Three pressed segments close round a stool's 25.4 mm column tube as the fixed collar from which its three legs hang; this is the one that also locates the collar, and 50,000 are needed a year. Taking the tube's axis and the collar's mid-height as datum, a bead on the tube rests on the collar 10 mm up, a pip 6 mm across and 1.8 mm high stands out of the tube at mid-height, midway between two legs, and the legs pivot on 5 mm rivets 28 mm from the axis, 120° apart. At each pivot the ears of two neighbouring segments lie together between two leg bars whose inner faces are 4.4 mm apart, and each leg pushes inward and up with about 860 N.

Two ears must share a 4.4 mm gap and still let the leg swing, so I use 2 mm strip: the pair makes a 4 mm lug with 0.2 mm free on each side. Each ear's inner face lies on the leg's middle plane.

The saddle is formed to the tube's own 25.4 mm, because the legs' inward push seats it there. It is 20 mm tall, which puts its top edge under the bead. The rivet holes are 5.2 mm, and bearing is 860 / (2 × 5 × 2) = 43 MPa.

The part is stamped in S355 of cold-forming grade, since the ears bend at a 2 mm inside radius, equal to the thickness. The ears taper by 10° and have 7.5 mm corners.

The 6.2 mm hole for the pip is drilled after bending, so that forming can't shift or stretch it. Tumbling and chrome finish it.

CAD program (OpenSCAD, mm):

```openscad
// Keyed segment.

$fn = 96;

TUBE_D = 25.4;
PIP_HOLE = 6.2;
COLLAR_H = 20;
PIVOT_R = 28;
SHEET_T = 2;
BEND_R = 2;
BEND_FLAT = 2.1;
UPPER_EAR = [36, 7.5, 10];  // reach, corner, taper
LEG_TURNS = [60, 180, 300];
PIP_TURN = (LEG_TURNS[0] + LEG_TURNS[1]) / 2;
RIVET_HOLE = 5.2;
EPS = 0.1;

function reversed(v) = [for (i = [len(v) - 1 : -1 : 0]) v[i]];

function arc(centre, r, start, end) =
    let (n = ceil(abs(end - start) * $fn / 360))
    [for (i = [0 : n]) let (a = start + (end - start) * i / n) centre + r * [cos(a), sin(a)]];

// A collar segment's straight ear length and the angle from its ear to the start of its saddle.
function segment_shape(bore, gap, reach) =
    let (
        centre = bore / 2 + SHEET_T + BEND_R,
        distance = norm([centre, BEND_FLAT]),
        side = gap + SHEET_T + BEND_R,
        lost = asin(side / distance) + atan2(BEND_FLAT, centre)
    )
    [reach - sqrt(pow(distance, 2) - pow(side, 2)), lost];

// The outline of one side of the sheet, from the tip of the ear along +x to the tip of the other.
function sheet_side(bend_r, saddle_r, bend_centre, reach, lost) =
    let (
        near = concat(
            [[reach, bend_centre.y - bend_r]],
            arc(bend_centre, bend_r, 270, 180 + lost)
        ),
        c = cos(120),
        s = sin(120),
        far = [for (p = reversed(near)) [p.x * c + p.y * s, p.x * s - p.y * c]]
    )
    concat(near, arc([0, 0], saddle_r, lost, 120 - lost), far);

// Everything around an ear's tapered outline with its rounded corners.
module ear_trim(ear, reach, corner, taper) {
    edge = COLLAR_H / 2;
    tip = edge - ear * tan(taper);
    root = reach - ear - 1;
    difference() {
        translate([root, -edge - 1])
            square([ear + 2, COLLAR_H + 2]);
        hull()
            for (s = [1, -1]) {
                translate([reach - corner, s * (tip - corner * tan((90 - taper) / 2))])
                    circle(r = corner);
                polygon([[root, 0], [root, s * (edge + tan(taper))], [reach - corner, 0]]);
            }
    }
}

// A third of a collar: a saddle with an ear along +x and another 120 degrees on.
module collar_segment(bore, gap, far_hole, reach, corner, taper) {
    shape = segment_shape(bore, gap, reach);
    ear = shape[0];
    lost = shape[1];
    ears = [0, 120];
    holes = [RIVET_HOLE, far_hole];

    // The sheet runs a little past the tips, where the ears are trimmed to length
    bend_centre = [reach - ear, gap + SHEET_T + BEND_R];
    inner = sheet_side(BEND_R + SHEET_T, bore / 2, bend_centre, reach + EPS, lost);
    outer = sheet_side(BEND_R, bore / 2 + SHEET_T, bend_centre, reach + EPS, lost);

    difference() {
        linear_extrude(COLLAR_H, center = true)
            polygon(concat(inner, reversed(outer)));

        for (i = [0, 1])
            rotate([90, 0, ears[i]])
                linear_extrude(2 * (gap + SHEET_T + EPS), center = true) {
                    ear_trim(ear, reach, corner, taper);
                    translate([PIVOT_R, 0])
                        circle(d = holes[i]);
                }
    }
}

// The ears of two neighbours are riveted together as the lug between a leg's bars; the legs' thrust seats it on the tube.
module make_upper_segment() {
    collar_segment(TUBE_D, 0, RIVET_HOLE, UPPER_EAR[0], UPPER_EAR[1], UPPER_EAR[2]);
}

// The rear upper segment: the tube's pip in its hole keeps the collar from turning and from sliding down
pip_angle = PIP_TURN - LEG_TURNS[0];
difference() {
    make_upper_segment();
    rotate([0, 90, pip_angle])
        cylinder(d = PIP_HOLE, h = TUBE_D);
}
```
